- Purpose: give a steel gripper jaw enough friction to hold bags and cartons. Twelve per jaw, 1,200 a year.
- Mounting face: flat painted steel, vertical. The tightest free patch is 69 mm wide and 26 high, between the jaw's lower edge and a row of windows.
- Two arms on the same jaw have their own facing, 12 mm proud of the steel. Pads and arms must touch the load together.
- Squeeze: up to 686 N, which may all fall on the lowest four pads.
- Drag: up to 147 N downward, on the same four.
- The jaw comes down close beside the load and must not catch its top edge.
- Dusty indoor hall, paper and plastic bags.

Height is settled by the arms: the pad is 12 mm thick, so all the rubber meets the load in one plane. A face of 60 x 24 mm fits the smallest patch and therefore serves in all twelve places.

The lower 6 mm of the front is cut back at 45 degrees. Coming down beside a carton, the pad rides past the top edge instead of hooking on it. That leaves a flat 60 x 18 mm, so four pads offer 4,320 mm² and the full squeeze presses at 0.16 MPa, mild for both rubber and bag.

NBR is the material, with an assumed friction of 0.7 that has to be tested on real bags. The section is constant, so pads are sawn from a length of profile and need no mould. They are glued on, which keeps screw heads off the gripping face.

CAD program (build123d, mm):

```python
"""Grip pad. Its lower edge is a ramp, for coming down beside a load. The glued face is z = 0, and -Y points down on the jaw."""

from build123d import *

GRIP_LEN, GRIP_W, GRIP_T, GRIP_RAMP = 60, 24, 12, 6
GRIP_SECTION = [(-GRIP_W / 2, 0), (GRIP_W / 2, 0), (GRIP_W / 2, GRIP_T), (GRIP_RAMP - GRIP_W / 2, GRIP_T), (-GRIP_W / 2, GRIP_T - GRIP_RAMP)]

with BuildPart() as part:
    with BuildSketch(Plane.YZ):
        Polygon(*GRIP_SECTION, align=None)
    extrude(amount=GRIP_LEN / 2, both=True)

result = part.part
```
